Samples sometimes leak inside a centrifuge bowl. We need a wipeable cover that sheds the liquid away from the motor's nose and from the rubber seal round the motor. It moves with the motor.

Heights are from the motor's flat nose, radii from its axis.

- Nose: 62 mm in diameter, with three M4 threads at 24 mm radius, 120° apart.
- A 33.4 mm collar stands up through the middle.
- The rubber seal has a raised fold that reaches radius 59.5 and height −15 mm. The fold must be covered, with its outer side shielded. Outside it, only a flat lip lies on the bowl's floor, up to height −22 mm.
- The bowl's floor is at −24 mm.
- Buckets swing overhead. They sweep a circle of 81 mm radius about a point 86 mm out and 67 mm up. Nothing may touch them.
- Cleaning is with water, detergent and 70% ethanol.
- Yearly need: 2,000.

The shape is round and thin, so I spin it from 1 mm stainless 304 and polish it. Spinning needs only a simple former at 2,000 a year, and the sheet stands the cleaning fluids without a coating.

A flat top sits on the nose. Outside it the cover falls 15 mm to an inside radius of 62 mm. This slope sheds liquid and follows the buckets' path, leaving about 1.6 mm at the closest point. That gap is tight, so the height of the spun slope has to be checked.

A 4 mm skirt shields the seal's side and turns the cut edge downwards. It ends 5 mm above the bowl's floor and 3 mm above the seal's flat lip, which leaves room to wipe with a thin cloth. Corners are formed at 6 mm radius. The 34 mm bore clears the collar by 0.3 mm all round, and three 4.5 mm holes take the M4 screws.

CAD program (CadQuery, mm):

```python
"""Motor cover."""

import cadquery as cq

NOSE_R = 31
NOSE_Z = 132
COVER_T, COVER_RIM, COVER_SKIRT = 1, (62, 117), 4
COVER_SCREWS = (24, 90, 360, 3)  # radius, start angle, sweep, count
HUB_BOSS_D = 34

rim_z = COVER_RIM[1] - NOSE_Z
skirt_z = rim_z - COVER_SKIRT  # the skirt hides the cut edge

# the space inside the cover, then a wall around it, open below
cover = (
    cq.Workplane("XZ")
    .polyline([(0, 0), (NOSE_R + 3, 0), (COVER_RIM[0], rim_z), (COVER_RIM[0], skirt_z), (0, skirt_z)])
    .close()
    .revolve(360, (0, 0, 0), (0, 1, 0))
    .edges("%CIRCLE and (not <Z)")
    .fillet(6)
    .faces("<Z")
    .shell(COVER_T)
)

# collar opening and screw holes
openings = (
    cq.Workplane("XY")
    .circle(HUB_BOSS_D / 2)
    .polarArray(*COVER_SCREWS)
    .circle(4.5 / 2)
    .extrude(6, both=True)
)

result = cover.cut(openings)
```
